Two hinges in a swimming robot each turn on a stub fitted from below into a sheet-metal arm. With two per robot, ten are needed a year. One design must suit both arms. Heights are measured upward from the arm's underside.

- Arm: 2.66 or 3.42 mm thick, reamed hole 8 mm H7, two M3 threads 16 mm apart on a line across the hull.
- Plastic bush, 6 mm bore: from 3.1 to 9.1 mm with the thin arm, 3.8 to 9.8 mm with the thick one.
- The motor's case begins at 10.5 mm with the thin arm.
- With the thick arm, a cover's edge lies 10 mm astern of the axis; with the thin one, a cover ends 11 mm ahead of it. The stub must go in past either.
- The worst side force is 400 N, when the hinge hits its stop.
- It turns up to 45° each way, always wet, without grease.

Constant wetting and a plain plastic bearing call for a smooth stainless journal, so the pin is turned from 316 bar. Journal, pilot and flange are cut in one chucking and so run true to each other.

The pilot, 7.97 mm across and 2.5 mm long, centres the pin and stays within the thinner arm. The journal is 5.9 mm, which leaves 0.1 mm of play in the bush. It ends at 9.5 mm: 5.7 mm of it runs in the bush with the thick arm, and 1 mm stays free below the motor with the thin one.

With the thick arm, 400 N acts about 4.2 mm above the pilot. Bending is 400 × 4.2 / (π × 5.9³ / 32) = 83 MPa, well under the 205 MPa yield of 316.

The flange is 22 mm across and 2.5 mm thick, to take two screws. Round, its 11 mm radius would foul the cover's edge at 10 mm, so flats 14 mm apart are milled on it.

CAD program (CadQuery, mm):

```python
"""Pivot pin. A flanged stub, screwed under the sheet-metal arm. The flange bears on z = 0 and the journal points up."""

import cadquery as cq

M3_CLEAR = 3.4
PIN_PILOT = (7.97, 2.5)
PIN_D = 5.9
PIN_L = 9.5
PIN_CHAMFER = 0.4
PIN_FLANGE_D, PIN_FLATS, PIN_FLANGE, PIN_PITCH = 22, 14, 2.5, 16  # the flats let it pass the cover's edge
PIN_HOLES = [(0, s * PIN_PITCH / 2) for s in (-1, 1)]

flange, pilot, journal = PIN_FLANGE_D / 2, PIN_PILOT[0] / 2, PIN_D / 2
result = (
    cq.Workplane("XZ")
    .polyline([(0, -PIN_FLANGE), (flange, -PIN_FLANGE), (flange, 0), (pilot, 0), (pilot, PIN_PILOT[1] - PIN_CHAMFER), (pilot - PIN_CHAMFER, PIN_PILOT[1]),
               (journal, PIN_PILOT[1]), (journal, PIN_L - PIN_CHAMFER), (journal - PIN_CHAMFER, PIN_L), (0, PIN_L)])
    .close()
    .revolve(360, (0, 0, 0), (0, 1, 0))
    .intersect(cq.Workplane("XY").box(PIN_FLATS, 2 * PIN_FLANGE_D, 2 * PIN_L + 1))
    .faces("<Z")
    .workplane(origin=(0, 0, 0))
    .pushPoints(PIN_HOLES)
    .hole(M3_CLEAR)
)
```
